The lower eye of a gas spring swings through about 40° on this pin, pushing with up to 33 kN in a welding shop's dust and spatter. From the outer face of the first ear, the two ears lie from 0 to 35.8 mm and from 110.2 to 146 mm, both bored 40.02 mm; midway between them is the eye, 70 mm wide, with two greased needle bearings for a 40 mm pin that have no inner rings. A 10 mm thick keyhole plate on the first ear's outer face, whose narrow end is 30.6 mm across, stops the pin from moving endways, and the pin must be drawn out by hand for service, after the gas has been let down through the spring's charging valve. Volume: 600 a year.

Without inner rings, the needles roll on the pin itself, so the surface decides the material. I take 16MnCr5, turned, case-hardened 0.8 mm deep and ground to 39.99 mm. The core stays tough for bending.

Each half of the load, 16.5 kN, acts about 39 mm from the middle of its ear. That is 640 N m, or roughly 100 MPa in a 40 mm section, so a solid pin has plenty in hand.

The shank is 146 mm long and ends flush with the far ear. Outside the first ear the pin narrows to 30 mm over 10.4 mm. The keyhole plate slips over the shank and then slides sideways into this neck, with 0.4 mm of play endways. Beyond it a head, 58 mm across and about 35 mm long, gives a hand or a puller something to hold. Let the gas down before either pulls: a pin forced out of a charged spring sets free up to 33 kN at once. The head is painted, and the ground shank stays bare.

CAD program (CadQuery, mm):

```python
"""Anchor pin."""

import cadquery as cq

LEAD = 0.5  # lead-in chamfer of small seats; large ones take twice as much

PIN_D = 40
FORK_GAP = 78
PIN_UNDER = 0.01
ANCHOR_HEAD = (58, 45)
EAR_THICK = 34
KEEPER_THICK = 10
KEEPER_NECK = 30

neck_length = KEEPER_THICK + 0.4

head = (
    cq.Workplane("XY", origin=(0, 0, -ANCHOR_HEAD[1]))
    .circle(ANCHOR_HEAD[0] / 2)
    .extrude(ANCHOR_HEAD[1] - neck_length)
    .edges("%CIRCLE")
    .chamfer(2 * LEAD)
)

neck = (
    cq.Workplane("XY", origin=(0, 0, -neck_length))
    .circle(KEEPER_NECK / 2)
    .extrude(neck_length)
)

pin = (
    cq.Workplane("XY")
    .circle((PIN_D - PIN_UNDER) / 2)
    .extrude(2 * EAR_THICK + FORK_GAP)
    .edges("%CIRCLE")
    .chamfer(2 * LEAD)
)

result = head.union(neck).union(pin)
```
